A plate is needed to close the rear bay of a walking robot's underside and to clamp the receiver board inside it, 60 times a year. Heights count up from the lower rim of the frame, and y counts rearward from the body's centre. The frame's wall is 1.5 mm thick; outside it measures 35.6 mm across up to y = 38, 32.4 from 41 to 50 and 25.2 at the tail, y = 62. A crossbar ends the bay at y = 14.9 and hangs 3.75 mm below the rim, which is also the lowest the plate may reach. The board is 28 mm wide and reaches from y = 20 to 50. Its underside lies at height 6.0, its sockets hang down to 1.2, and M2 inserts sit above the 1.2 mm thick board at (±11, 33) for screws 6 mm long. A slide switch in a pocket 13 mm wide at the tail, between cheeks 1.2 mm thick, has to be kept from falling out.

Two screws can do both jobs if they pass through plate and board into the inserts above. So the plate carries two hollow bosses that reach up to the board's underside at 6 mm. The screw heads go up inside them in 4.8 mm bores and clamp on the last 2 mm. With the 1.2 mm board, a 6 mm screw keeps 2.8 mm of thread in its insert.

The plate is ABS, printed on its outer face with the bosses upward. It is 1.6 mm thick, and 1.2 mm under the board, which leaves 1.6 mm below the sockets. A lip 1 mm wide and 1.2 high fits inside the frame's wall with 0.3 mm clearance and locates the plate. It is interrupted at the switch's pocket, where the flat plate itself forms the floor and keeps the switch in.

CAD program (CadQuery, mm):

```python
"""Belly plate. Closes the board bay. z counts from the floor the robot stands on: the frame's lower rim is at z = 15.4."""

import cadquery as cq

wall = 1.5
plate = 1.2
slip = 0.3  # between printed faces that pass each other
float_z = 0.1  # between the switch and the frame's tail wall
clear_d = 2.5
head_room_d = 4.8
belly_z, belly_t = 13.8, 1.6
frame_z = belly_z + belly_t
trunk_x, nose_x, nose_y, tail_x, tail_y = 16.2, 12, -51.6, 12.6, 62
trunk_side = [(nose_x, nose_y), (trunk_x, -44.5), (trunk_x, 50), (tail_x, tail_y)]
bay_x = 16.3
frame_side = [(12.6, -47), (bay_x + wall, -40), (bay_x + wall, 38), (trunk_x, 41), *trunk_side[2:]]
bar_y = 11.7
bar_w = 3.2
board_len = 30
board_y = 35
board_z = 21.4
board_screw = (11, 33)
board_clamp = 2
belly_boss_d = 7.2
switch_w = 12.7
switch_len = 6.4
switch_y = tail_y - wall - float_z
switch_pocket_w = switch_w + slip


def pair(x, y):
    return [(x, y), (-x, y)]


def level(z):
    return cq.Workplane("XY", origin=(0, 0, z))


def plan(side, z, height, inset=0):
    """A plate standing on z, its outline in plan given by the right half."""
    points = [*side, *[(-x, y) for x, y in reversed(side)]]
    outline = cq.Wire.makePolygon([cq.Vector(x, y, z) for x, y in points], close=True)
    outline = outline.fillet2D(2.5, outline.Vertices())
    sketch = level(z).add(outline).toPending()
    if inset:
        sketch = sketch.offset2D(-inset)
    return sketch.extrude(height)


# locating lip
lip = (
    plan(frame_side, frame_z, 1.2, wall + slip)
    .cut(plan(frame_side, frame_z, 1.2, wall + slip + 1))
    .cut(
        level(frame_z)
        .center(0, switch_y)
        .rect(switch_pocket_w + 2 * (plate + slip), switch_len)
        .extrude(1.2)
    )
)

# thinner under the receiver
recess = (
    plan(frame_side, belly_z + plate, belly_t - plate, wall + slip + 1)
    .intersect(
        level(belly_z + plate).center(0, board_y).rect(2 * bay_x, board_len).extrude(belly_t - plate)
    )
    .cut(
        level(belly_z + plate)
        .pushPoints(pair(*board_screw))
        .circle(belly_boss_d / 2)
        .extrude(belly_t - plate)
    )
)

front = level(belly_z).box(40, 80, 10).translate((0, bar_y + bar_w + slip - 40, 0))

belly = plan(frame_side, belly_z, belly_t).union(lip).cut(front).cut(recess)

# screw bosses
belly = belly.union(
    level(frame_z)
    .pushPoints(pair(*board_screw))
    .circle(belly_boss_d / 2)
    .extrude(board_z - frame_z - board_clamp / 2)
).union(
    level(frame_z)
    .pushPoints(pair(*board_screw))
    .circle(2.6)
    .extrude(board_z - frame_z)
)

# screw holes, heads from below
belly = belly.cut(
    level(belly_z)
    .pushPoints(pair(*board_screw))
    .circle(head_room_d / 2)
    .extrude(board_z - belly_z - board_clamp)
).cut(
    level(belly_z)
    .pushPoints(pair(*board_screw))
    .circle(clear_d / 2)
    .extrude(board_z - belly_z)
)

result = belly
```
